This piece joins a welding robot's torch lead to the torch neck and passes on 350 A, shielding gas and wire.

Datum: z = 0 on the shoulder of the lead's ferrule, z toward the torch.
- Ferrule: M12 thread, 12 long, bearing on its face at z = 0; tightened outside the robot with two spanners.
- Insulating bush round the socket: 26.1 mm bore, with a ledge at z = 0 that takes the push from the neck.
- Neck: flat copper face, 26 across, at z = 26, pressed on by a nut. From it a stem of 11.96 mm reaches 9 mm back, with an O-ring 4 to 6 mm from the face.
- Wire liner and gas run through the middle.
- 60 % duty; the neck is changed often.
- Make 400 a year.

Current should cross broad flat faces, not threads. The socket is a plain cylinder, 26 mm across and 26 mm long, and the neck's nut presses the copper against its front. Inside the chamfers that face has about 370 mm², so 350 A makes roughly 1 A/mm². The smallest section, at the spanner flats, is about 380 mm².

Brass C360 conducts well enough at that density, and turns and taps quickly.

From the rear, an M12 thread 14 mm deep takes the ferrule up to its shoulder. From the front, a smooth 12 mm bore 10 mm deep receives the stem, and its O-ring seals the gas there. A 0.7 mm chamfer leads the ring in, which matters when necks are changed often. A 10.3 mm passage joins the two for wire and gas.

Two flats, 22 mm apart, take a spanner while the ferrule is tightened. They stop short of both ends, so the end faces stay whole. The outside slides into the bush with 0.1 mm of play.

CAD program (build123d, mm):

```python
"""Cable socket. The brief's z = 0 lies at z = 213 here; z points toward the torch in both."""

import math
from collections import namedtuple
from build123d import *

X, Y, Z = Vector(1, 0, 0), Vector(0, 1, 0), Vector(0, 0, 1)
O = (0, 0)
CUT = Mode.SUBTRACT


def point(axis, h, spot=(0, 0)):
    """The point at h along an axis. A spot is (y, z) across X, (x, z) across Y and (x, y) across Z."""
    u, v = spot
    return Vector(h, u, v) if axis.X else Vector(u, h, v) if axis.Y else Vector(u, v, h)


def facing(origin, way):
    return Plane(origin, x_dir=Y if abs(way.X) > 0.9 else X, z_dir=way)


def across(axis, h):
    """The plane on which spots across that axis are drawn."""
    return facing(point(axis, h), -Y if axis.Y else axis)


def mount(way, h, spot=(0, 0), spin=0):
    """The place of a round piece whose own z points that way."""
    return facing(point(way, h, spot), way).location * Rot(0, 0, spin)


def oblong(u0, u1, v0, v1, r=0):
    return [(u0, v0, -r), (u1, v0, -r), (u1, v1, -r), (u0, v1, -r)]


def corners(points):
    """A closed outline as (start, end, arc centre or None). A third number breaks that corner: over 0 a chamfer, under 0 a radius."""
    marks = []
    for k, p in enumerate(points):
        here, size = Vector(*p[:2]), p[2] if len(p) > 2 else 0
        back, ahead = ((Vector(*q[:2]) - here).normalized() for q in (points[k - 1], points[(k + 1) % len(points)]))
        half = math.radians(back.get_angle(ahead)) / 2
        leg = size if size >= 0 else -size / math.tan(half)
        marks.append((here + back * leg, here + ahead * leg, here + (back + ahead).normalized() * (-size / math.sin(half)) if size < 0 else None))
    steps = [step for mark, after in zip(marks, marks[1:] + marks[:1]) for step in (mark, (mark[1], after[0], None))]
    return [step for step in steps if (step[1] - step[0]).length > 1e-6]


def outline(points, plane=Plane.XY):
    """The face inside such an outline, on a plane."""
    edges = [Edge.make_line(a, b) if c is None else Edge.make_three_point_arc(a, c + ((a + b) / 2 - c).normalized() * (a - c).length, b) for a, b, c in corners(points)]
    face = Face(Wire(edges))
    return plane * (face if face.normal_at().Z > 0 else -face)


def prism(axis, h0, h1, points):
    return Solid.extrude(outline(points, across(axis, h0)), axis * (h1 - h0))


def half_section(profile):
    """The section (radius, height) of a round piece, to revolve about Z."""
    return outline(profile, Plane.XZ)


def turned(profile, axis=Z, spot=(0, 0)):
    return mount(axis, 0, spot) * Solid.revolve(half_section(profile), 360, Axis.Z)


Holes = namedtuple("Holes", "axis mouth end spots d kind through head pitch", defaults=("drill", True, None, 0))
Cut = namedtuple("Cut", "axis top floor points spot d island edge fit", defaults=(None, (0, 0), 0, 0, 0, False))
PITCH = {3: 0.5, 4: 0.7, 5: 0.8, 6: 1, 8: 1.25, 10: 1.5, 12: 1.75}
POINT = math.tan(math.radians(20))  # a 140 degree drill point


def tapped(axis, mouth, end, spots, m, through=False, pitch=0):
    return Holes(axis, mouth, end, spots, m, "tap", through, None, pitch or PITCH[m])


def pilot(h):
    """Diameter and full depth of the drill that goes ahead of a tap or reamer."""
    depth = abs(h.end - h.mouth)
    if h.kind == "tap":
        return round(h.d - h.pitch + 0.01, 1), depth + (0 if h.through else 2 * h.pitch)
    return (h.d - 0.2, depth + (0 if h.through else 1)) if h.kind == "ream" else (h.d, depth)


def removed(f):
    """The solids that a cut or a pattern of holes takes away."""
    if isinstance(f, Cut):
        if f.points:
            return [prism(f.axis, f.top, f.floor, f.points)]
        lead = [(f.d / 2, f.top + math.copysign(f.edge, f.floor - f.top))] * bool(f.edge)
        return [turned([(f.island / 2, f.top), (f.d / 2 + f.edge, f.top), *lead, (f.d / 2, f.floor), (f.island / 2, f.floor)], f.axis, f.spot)]
    (core, deep), depth, way = pilot(f), abs(f.end - f.mouth), math.copysign(1, f.end - f.mouth)
    wall = [(f.head[0] / 2, 0), (f.head[0] / 2, f.head[1]), (f.d / 2, f.head[1])] if f.head else [(f.d / 2, 0)]
    wall += [(f.d / 2, depth)] + [(core / 2, depth), (core / 2, deep)] * (deep > depth)
    profile = [(r, f.mouth + way * s) for r, s in [(0, 0), *wall, (0, deep + (0 if f.through else core / 2 * POINT))]]
    return [turned(profile, f.axis, spot) for spot in f.spots]


def machine(*features):
    """Takes cuts and holes out of the piece that is being built."""
    for kind in (Cut, Holes):
        tools = [solid for f in features if isinstance(f, kind) for solid in removed(f)]
        if tools:
            add(tools, mode=CUT)


def round_piece(profile, *features):
    """A turned piece about Z, with its holes and milled cuts."""
    with BuildPart() as piece:
        revolve(half_section(profile), Axis.Z)
        machine(*features)
    return piece.part


CABLE_END = 213
CONTACT_D = 26
CONTACT_END = 239
STEM_D = 12
FERRULE_THREAD = 12
CABLE_THREAD = tapped(Z, CABLE_END, CABLE_END + FERRULE_THREAD + 2, [O], 12, True)  # the ferrule is tightened in it with two spanners before it is drawn back into the bush
CABLE_SOCKET = [(pilot(CABLE_THREAD)[0] / 2, CABLE_END), (CONTACT_D / 2, CABLE_END, 0.3), (CONTACT_D / 2, CONTACT_END, 0.3), (STEM_D / 2, CONTACT_END, 0.7), (STEM_D / 2, CONTACT_END - 10), (pilot(CABLE_THREAD)[0] / 2, CONTACT_END - 10)]
CONTACT_FLATS = [Cut(X, s * 14, s * 11, oblong(-18, 18, CABLE_END + 4, CABLE_END + 15, 5)) for s in (1, -1)]

result = round_piece(CABLE_SOCKET, CABLE_THREAD, *CONTACT_FLATS)
```
